This nut clamps the two bearings of a ball screw through a 12 mm spacer. That brings in the preload built into the pair, and the nut carries the screw's pull, 1,360 N.

From the spacer's face the screw's M8 x 1 thread runs out 8.5 mm. There a pulley hub begins, 22 mm across, so the nut has to end short of it. A plate fitted afterwards surrounds the nut with a 20 mm hole. The nut is tightened with an ordinary spanner before that plate goes on, and after that nobody can reach it. It spins at up to 3,000 rpm and reverses at every stroke, so it must not work loose. The thread must survive taking the nut off for a bearing change. Quantity: 800 a year, one per cylinder.

Reversing every stroke is what loosens a plain nut, so this one is locked on its thread. An M3 hole runs in from the middle of one flat. The wall there is 4 mm, which just holds a 1 mm brass pad and a 3 mm set screw, flush with the flat. The pad grips the thread without marking it.

The nut is made from 16 mm hexagon bar in 11SMnPb30. It measures 18.5 mm over the corners and clears the 20 mm hole by 0.8 mm. At 8 mm long it stops 0.5 mm short of the pulley. Taking half the thread cylinder in shear, π x 7.35 x 8 / 2 = 92 mm², the pull gives 15 MPa.

The seat is faced in the same chucking that taps the thread. A seat out of square would bend the journal and load the bearings on one side. Blackening finishes it.

The model, in CadQuery:

```python
"""Lock nut."""

from math import sqrt
import cadquery as cq

BEARING_BORE = 8
LOCK_NUT_FLATS = 16
LOCK_NUT_LENGTH = 8
LOCK_SCREW = 3

nut = (
    cq.Workplane("XY")
    .polygon(6, 2 * LOCK_NUT_FLATS / sqrt(3))
    .circle(BEARING_BORE / 2)
    .extrude(LOCK_NUT_LENGTH)
)

screw_hole = (
    cq.Workplane("XZ", origin=(0, 0, LOCK_NUT_LENGTH / 2))
    .circle(LOCK_SCREW / 2)
    .extrude(-LOCK_NUT_FLATS)
)

result = nut.cut(screw_hole)
```
